The closed rear of a robot's cabinet in a cleanroom needs a wall that wipes clean and adds little weight. It fastens to a frame of 30 mm profiles, 836 mm wide over the posts and 1042 mm high: from the middle and the lower edge, M4 nuts wait at x = ±403, z = 23, 272, 521, 770 and 1019, and in the rails at x = ±135, z = 15 and 1027. The cabinet's floor and roof, below and above the frame, stand out 2 mm behind it, so the wall sits between them. The end walls lap 32 mm over it on each side and share the screws in the posts, cables are stuck to its inside, and it carries no other load; 50 are made a year.

With no load to speak of, weight and flatness decide. Aluminium 5052 sheet of 1.5 mm weighs 836 × 1041 × 1.5 mm³ × 2.7 g/cm³ = 3.5 kg; the same sheet in steel would weigh about 10 kg, high up on the vehicle.

The frame already holds all four edges, so the skin stays flat, without flanges or bends. It is one laser cut and a powder coat, dark like the inside of the cabinet, and has no corners that hold dirt.

It covers the frame's full width of 836 mm, but only 1041 of its 1042 mm of height. At the full height it would leave no gap to the floor and the roof, and the powder coat alone adds some 0.15 mm, so the skin would bind and hold the roof off the frame. It therefore ends 0.5 mm short at the top and at the bottom, of which the coat leaves about 0.4 mm for cutting errors and for play in the holes. Ten 4.5 mm holes along the posts take the screws that also hold the end walls, and four more fix it to the top and bottom rails, so it can be hung before the end walls go on.

The model, in build123d:

```python
"""Back skin."""

from build123d import *

SHEET = 1.5  # the skin's thickness
GAP = 0.5  # to the floor and to the roof, for the powder coat and cutting errors
TOP_Z, TOP_T = 303, 12
HEIGHT = 1365
CABINET_Z, CABINET_FLOOR_T, ROOF_T = TOP_Z + TOP_T, 6, 2
FRAME_Z, FRAME_TOP = CABINET_Z + CABINET_FLOOR_T, HEIGHT - ROOF_T
FRAME_H = FRAME_TOP - FRAME_Z
PROFILE = 30
POST_X = 403
SKIN_SCREWS = [23 + 249 * k for k in range(5)]
BACK_SCREWS = (-135, 135)
BACKPLATE_X = POST_X + PROFILE / 2
CLEAR = {2.5: 2.9, 3: 3.4, 4: 4.5, 5: 5.5, 6: 6.6, 8: 9, 10: 11}  # ISO 273, medium
UP = (0, 0, 1)
RIGHT = (1, 0, 0)
BACK = (0, 1, 0)
SIDES = (-1, 1)
CUT = Mode.SUBTRACT
STANDING = (Align.CENTER, Align.CENTER, Align.MIN)


def seat(point, way=UP, across=None):
    """A place whose z points along way."""
    across = across or next(axis for axis, part in zip((RIGHT, BACK, UP), way) if abs(part) < 1e-6)
    return Plane(origin=point, x_dir=across, z_dir=way).location


def block(x0, x1, y0, y1, z0, z1, mode=Mode.ADD):
    with Locations(((x0 + x1) / 2, (y0 + y1) / 2, (z0 + z1) / 2)):
        Box(abs(x1 - x0), abs(y1 - y0), abs(z1 - z0), mode=mode)


def bosses(d, length, points, way=UP, mode=Mode.ADD):
    with Locations(*[seat(p, way) for p in points]):
        Cylinder(d / 2, length, align=STANDING, mode=mode)


def holes(d, depth, points, way=UP):
    bosses(d, depth, points, way, CUT)


LONG_RAIL_Z = (PROFILE / 2, FRAME_H - PROFILE / 2)

with BuildPart() as skin:
    block(-BACKPLATE_X, BACKPLATE_X, 0, SHEET, GAP, FRAME_H - GAP)  # z = 0 is the frame's lower edge
    holes(CLEAR[4], SHEET, [(s * POST_X, 0, z) for s in SIDES for z in SKIN_SCREWS] + [(x, 0, z) for x in BACK_SCREWS for z in LONG_RAIL_Z], BACK)

result = skin.part
```
